- 1,500 a year, for the stand of a bench robot.
- This is the face that the arm's round foot, 149 mm across, is bolted to.
- Angles are from the x axis, about the centre. Four M8 bolts on a 132 mm circle at 60°, 150°, 240° and 330° enter by 11 mm. Two 8 mm dowels on the same circle at 15° and 195° enter by 8 mm.
- It is welded to a square steel column, 130 mm outside, which stands centred under it with its sides along x and y.
- Load: 250 N m of tilting at a sudden stop and 160 N m of twist.
- The foot must sit flat and square to the column, since errors grow over a reach of 922 mm.
- People lean and reach around the stand; coolant may splash it.

The foot needs full support and the column needs a weld outside it, so the plate is 170 mm square: 10.5 mm beyond the foot and 20 mm beyond the column. It is laser cut from S235, the steel of the column, with 8 mm corner radii.

Welding pulls a plate out of flat. The top is therefore ground after welding, to 15.5 mm, and only then are the M8 threads and dowel holes made. Made earlier, they would move with the weld. The dowel holes stand over the column's 4 mm wall and its weld, and a drill that went right through would cut into both. They are therefore blind, drilled 12 mm and reamed 10 mm deep; the dowels enter by only 8 mm, and the drill's point stops 1.2 mm above the column.

The tilting load puts about 2 × 250 / (4 × 0.066) = 1.9 kN on the worst bolt, which 11 mm of thread in steel carries easily.

Four 7 mm holes on the diagonals hold the blank down while its lower edge is chamfered. Nearer the corners, on a 170 mm circle, they would lie 10.5 mm outside the foot and open into the hollow column, so splashed coolant would run in. They stand on a 100 mm circle, where the foot covers them.

The upper edge is chamfered after grinding, since taking a 16 mm plate down to 15.5 mm would remove an earlier chamfer. Both upper and lower edges are broken by 0.4 mm, because the plate overhangs the column and hands meet both.

The part in build123d (millimetres):

```python
"""Pedestal top."""

import math
from typing import NamedTuple
from build123d import *

BASE_TURN = 15  # of the base on the pedestal
EDGE = 0.4  # cut edges that a hand meets are broken by so much
PITCH = {2: 0.4, 2.5: 0.45, 3: 0.5, 4: 0.7, 5: 0.8, 6: 1, 8: 1.25, 10: 1.5, 12: 1, 16: 1.5, 20: 1.5}  # fine from M12 on


class Holes(NamedTuple):
    """Like holes in one face. kind: drill, tap or ream. head and sink: a counterbore; head alone: a countersink."""

    spots: list
    d: float
    depth: float
    kind: str = "drill"
    head: float = 0
    sink: float = 0


def polar(r, angle):
    return r * math.cos(math.radians(angle)), r * math.sin(math.radians(angle))


def circle_of(d, count, start=None):
    """Evenly spaced points on a circle; they straddle the x axis unless a start is given."""
    return [polar(d / 2, (180 / count if start is None else start) + 360 * k / count) for k in range(count)]


TOP_W, TOP_T, PLATE_R = 170, 15.5, 8  # the top is ground flat after welding
BASE_CIRCLE, HOLD_CIRCLE = 132, 100  # the foot covers the holes that hold the blank down
TOP_HOLES = (Holes(circle_of(BASE_CIRCLE, 4, 45 + BASE_TURN), 8, TOP_T, "tap"),
             Holes(circle_of(BASE_CIRCLE, 2, BASE_TURN), 7.8, 12),  # drilled blind, over the column's wall and weld
             Holes(circle_of(BASE_CIRCLE, 2, BASE_TURN), 8, 10, "ream"),
             Holes(circle_of(HOLD_CIRCLE, 4), 7, TOP_T))
UNDER = (Align.CENTER, Align.CENTER, Align.MAX)


def above(z):
    return Plane.XY.offset(z)


def drill(faces, *sets):
    """Cuts holes into the part being built, from one face or from several."""
    for h in sets:
        with Locations(*(faces if isinstance(faces, list) else [faces])), Locations(*h.spots):
            Cylinder(h.d / 2, h.depth, align=UNDER, mode=Mode.SUBTRACT)
            if h.kind == "tap":
                Cylinder((h.d - PITCH[h.d]) / 2, h.depth + 2 * PITCH[h.d], align=UNDER, mode=Mode.SUBTRACT)
            if h.sink:
                Cylinder(h.head / 2, h.sink, align=UNDER, mode=Mode.SUBTRACT)
            elif mouth := h.head or (h.d + 0.6) * (h.kind == "ream"):
                Cone(h.d / 4, mouth / 2, mouth / 2 - h.d / 4, align=UNDER, mode=Mode.SUBTRACT)


def make_plate(width, thickness, *holes, overhangs=False):
    with BuildPart() as plate:
        with BuildSketch():
            RectangleRounded(width, width, PLATE_R)
        extrude(amount=thickness)
        lower, _, upper = plate.edges().group_by(Axis.Z)
        chamfer(upper + lower if overhangs else upper, EDGE)
        drill(above(thickness), *holes)
    return plate.part


result = make_plate(TOP_W, TOP_T, *TOP_HOLES, overhangs=True)
```
